A reduction gearbox in a small robot uses one compound gear in two places on each side. It steps speed down 3.5:1 from one parallel shaft to the other.

- Shafts are 13.5 mm apart. It turns loose on either: one is round, 3.5 mm; the other a hexagon, 3.46 mm over its corners.
- Each place has 7.5 mm between thrust faces. From the inner one, the driving 12-tooth pinion covers 0 to 2.7 mm at least. The driven 42-tooth wheel lies at 4.8 to 6.6 mm in one place and 2.3 to 7.3 mm in the other.
- Teeth: module 0.5, 20°.
- Worst load on the driving teeth: 43 N with the robot's track jammed, 9 N in work. Up to 740 rpm.
- Greased once, open to dust.
- 8,000 a year.

To serve both places, the 42-tooth wheel must end before 2.3 mm and the 12-tooth pinion must reach 7.3 mm. So the wheel is 1.8 mm wide, the pinion 5.5 mm long, and the whole 7.3 mm, with 0.2 mm of play.

It is moulded in one piece in acetal, which runs on steel with little grease. The bore is 3.65 mm, loose on both shafts. The pinion's profile is shifted by +0.3 and the wheel's by -0.3; a 12-tooth pinion would otherwise be undercut.

The pinion's root is 0.81 mm thick. At 9 N on the tip of one tooth it sees about 20 MPa. At 43 N the same sum gives 6 x 43 x 1.2 / (5 x 0.81²) = 94 MPa, above the 65 that acetal bears. Teeth sharing the load should lower that; a jam has to be tested.

A 0.4 mm dish in each face thins the web, and the gate scars lie in it, clear of the thrust faces.

The part in build123d (millimetres):

```python
"""Spur gear."""

import math
from build123d import *

LEAD_IN = 0.3  # chamfer of shaft ends and bores
MODULE, PRESSURE_ANGLE, SHIFT, THINNING = 0.5, 20, 0.3, 0.05
MOTOR_TEETH = 8
SMALL_TEETH = 12
LARGE_TEETH = 42
TOOTH_FORM = {MOTOR_TEETH: (SHIFT, 1.5, 2.6, 0), SMALL_TEETH: (SHIFT, 2.45, 3.65, 0.04), LARGE_TEETH: (-SHIFT, 9.7, 11, 0.25)}
GEAR_BORE, GEAR_W, SPUR_L = 3.65, 1.8, 7.3
DISH_R, DISH_DEEP = (4.4, 8.4), 0.4
DOWN = (Align.CENTER, Align.CENTER, Align.MAX)


def polar(radius, angle):
    return Vector(radius * math.cos(angle), radius * math.sin(angle))


def outline(points, plane=Plane.XY):
    """A straight-sided sketch."""
    with BuildSketch(plane) as sketch:
        with BuildLine():
            Polyline(*points, close=True)
        make_face()
    return sketch.sketch


def mouths(places, diameter, z, way):
    """The lead-ins of bores that open at z; way is 1 where they open upward, -1 downward."""
    with BuildPart() as cones:
        with Locations(*(Plane((x, y, z), z_dir=(0, 0, way)) for x, y in places)):
            Cone(diameter / 2 - LEAD_IN, diameter / 2 + LEAD_IN, 2 * LEAD_IN, align=DOWN)
    return cones.part


def gear_outline(teeth, z=0, turn=0.0):
    """Involute teeth; the first lies on +x, turned by that part of a pitch."""
    angle, pitch_r = math.radians(PRESSURE_ANGLE), MODULE * teeth / 2
    shift, root_r, tip_r, flare = TOOTH_FORM[teeth]
    base_r, foot_r = pitch_r * math.cos(angle), root_r - 0.2
    thickness = MODULE * (math.pi / 2 + 2 * shift * math.tan(angle)) - THINNING

    def half(radius):
        roll = math.acos(min(base_r / radius, 1))
        return thickness / (2 * pitch_r) + (math.tan(angle) - angle) - (math.tan(roll) - roll)

    flank = (base_r, base_r + 0.4 * (tip_r - base_r), tip_r)
    with BuildSketch() as tooth:
        with BuildLine():
            for side in (-1, 1):
                ThreePointArc(*(polar(r, side * half(r)) for r in flank))
            ThreePointArc(*(polar(tip_r, side * half(tip_r)) for side in (-1, 0, 1)))
            foot = half(base_r) + flare / foot_r
            Polyline(polar(base_r, -half(base_r)), polar(foot_r, -foot), polar(foot_r, foot), polar(base_r, half(base_r)))
        make_face()
    with BuildSketch(Plane.XY.offset(z)) as sketch:
        Circle(root_r)
        with PolarLocations(0, teeth, turn * 360 / teeth):
            add(tooth.sketch)
    return sketch.sketch


def dish(face_z, way):
    """The section of the shallow ring that thins a gear's web; way is 1 into a lower face, -1 into an upper."""
    floor = face_z + way * DISH_DEEP
    return outline([(DISH_R[0], face_z), (DISH_R[1], face_z), (DISH_R[1] - DISH_DEEP, floor), (DISH_R[0] + DISH_DEEP, floor)], Plane.XZ)


with BuildPart() as gear:
    extrude(gear_outline(LARGE_TEETH, turn=0.5), GEAR_W)
    revolve(dish(0, 1), Axis.Z, mode=Mode.SUBTRACT)
    revolve(dish(GEAR_W, -1), Axis.Z, mode=Mode.SUBTRACT)
    extrude(gear_outline(SMALL_TEETH, GEAR_W), SPUR_L - GEAR_W)
    Hole(GEAR_BORE / 2)
    add(mouths([(0, 0)], GEAR_BORE, 0, -1), mode=Mode.SUBTRACT)

result = gear.part
```
